On a screw tightening module, a small carriage running along a rail has to be halted at a set point, and this part holds the M8 stop screw that it hits. The screw lies along the travel on the centreline, 28 mm above the base's top face, and normally takes 36 N plus a light knock, or 295 N if the slide jams. Two M5 screws come up through the base, 12 mm either side of the centreline; an M4 cover screw arrives from each side at the stop screw's height, through bosses whose ends are 46 mm apart. There is 17 mm of room along the travel, and a 28 mm round part passes overhead with its axis 84 mm above the base. Lower down, the end of an 8 mm rod also comes over the block, its axis 46 mm above the base and 5 mm to one side of the centreline. We need 150 a year, for indoor use.

The worst case is 295 N at 28 mm above the base, or 8.3 Nm tipping the block forward. I make it a plain upright milled from 6061 flat bar, 46 mm wide to meet both cover bosses, 36 mm high and 12 mm thick.

Across the two M5 holes the section modulus is 36 x 12² / 6 = 864 mm³, so the stress is under 10 MPa. The screws stand 6 mm from the front edge, so they share 8,260 / 6 = 1,377 N, about 690 N each. Their threads are 11 mm deep.

The M8 thread runs through the full 12 mm, so the stop screw can be turned in or out and locked. The M4 side threads are 10 mm deep and end well short of it. All holes are square to a face, so the edge holes can be drilled in a jig. The two top corners have 2 mm chamfers.

The model, in FreeCAD:

```python
"""Stop block.

The origin is on the overhead round part's axis, 84 mm above the base's top face, and midway through the block's thickness.
x points along the travel toward the carriage, y across and z up.
"""

import FreeCAD as App
import Part
from FreeCAD import Vector

AXIS_Z = 106
REAR = (1, 0, 0)
FRONT = (-1, 0, 0)
UP = (0, 0, 1)
SIDES = (-1, 1)
PITCH = {2: 0.4, 2.5: 0.45, 3: 0.5, 4: 0.7, 5: 0.8, 6: 1, 8: 1.25}
BASE_T = 22
BASE_TOP = BASE_T - AXIS_Z
STOP_T = 12
STOP_W = 46
STOP_TOP = -48
STOP_Z = -56
STOP_SCREW_Y = 12


def along_x(corners, x0, x1):
    points = [Vector(x0, y, z) for y, z in corners]
    face = Part.Face(Part.makePolygon(points + points[:1]))
    return face.extrude(Vector(*REAR) * (x1 - x0))


def boss(d, start, way, length):
    return Part.makeCylinder(d / 2, length, Vector(*start), Vector(*way))


def core(d):
    """The drill that goes before the tap."""
    return round((d - PITCH[d]) * 20) / 20


def tap(at, way, d, depth, through=False):
    """Like holes: their mouths, the way in, and the size; a thread is drawn at its major diameter."""
    tools = []
    for mouth in at:
        tools.append(boss(d, mouth, way, depth))
        if not through:
            tools.append(boss(core(d), mouth, way, depth + 2 * PITCH[d]))
    return tools


STOP_OUTLINE = [
    (-STOP_W / 2, BASE_TOP),
    (STOP_W / 2, BASE_TOP),
    (STOP_W / 2, STOP_TOP - 2),
    (STOP_W / 2 - 2, STOP_TOP),
    (-STOP_W / 2 + 2, STOP_TOP),
    (-STOP_W / 2, STOP_TOP - 2),
]
STOP_HOLES = {
    "stop": tap([(STOP_T / 2, 0, STOP_Z)], FRONT, 8, STOP_T, True),
    "base": tap([(0, s * STOP_SCREW_Y, BASE_TOP) for s in SIDES], UP, 5, 11),
    **{f"cover {s}": tap([(0, s * STOP_W / 2, STOP_Z)], (0, -s, 0), 4, 10) for s in SIDES},
}

block = along_x(STOP_OUTLINE, -STOP_T / 2, STOP_T / 2)
for holes in STOP_HOLES.values():
    for tool in holes:
        block = block.cut(tool)

result = block.removeSplitter()
Part.show(result)
```
